When the lifting cylinder of a carrier's wheel module is taken out for service, the axle, about 650 kg, must hang from its two guide rods instead of dropping out, and this part on each rod's upper end catches it. The 70 mm rod has an M12 thread in its end and slides in a sleeve whose flat rim reaches from 82 to 108 mm in diameter; there is 53 mm of room round the rod's axis, and at the top of its travel the rod's end comes to 17 mm below an arm that sweeps across. In normal work the part touches nothing; 160 a year.

A turned disc, 90 mm in diameter and 12 mm thick, is enough. It overlaps the sleeve's rim by 4 mm all round. Half the axle is 3.2 kN, which on that ring of about 1,080 mm² is 3 MPa.

The height under the arm decides the rest. A disc of 12 mm leaves 5 mm free, but only if nothing stands on top of it. A socket head of M12 would add 12 mm and strike the arm. So the hole is countersunk for a flat-headed M12 screw, with over 5 mm of full bore left below the cone.

C45 bar is cheap and hard enough for a part that works only during service. It is blackened.

The model, in FreeCAD:

```python
"""Rod cap. Catches the axle while the cylinder is out; the stroke ends in the cylinder before the cap meets the sleeve."""

import FreeCAD as App
import Part
from FreeCAD import Vector

ROD_CAP_D = 90
ROD_CAP_T = 12
CLEAR = {3: 3.4, 4: 4.5, 5: 5.5, 6: 6.6, 8: 9, 10: 11, 12: 13.5, 16: 17.5, 20: 22}


def countersunk(m, top):
    r = CLEAR[m] / 2
    head_r = 1.12 * m
    sink = head_r - r  # 90 degree countersink
    hole = Part.makeCylinder(r, top)
    head = Part.makeCone(r, head_r, sink, Vector(0, 0, top - sink))
    return hole.fuse(head)


part = Part.makeCylinder(ROD_CAP_D / 2, ROD_CAP_T)
part = part.cut(countersunk(12, ROD_CAP_T))

result = part.removeSplitter()
Part.show(result)
```
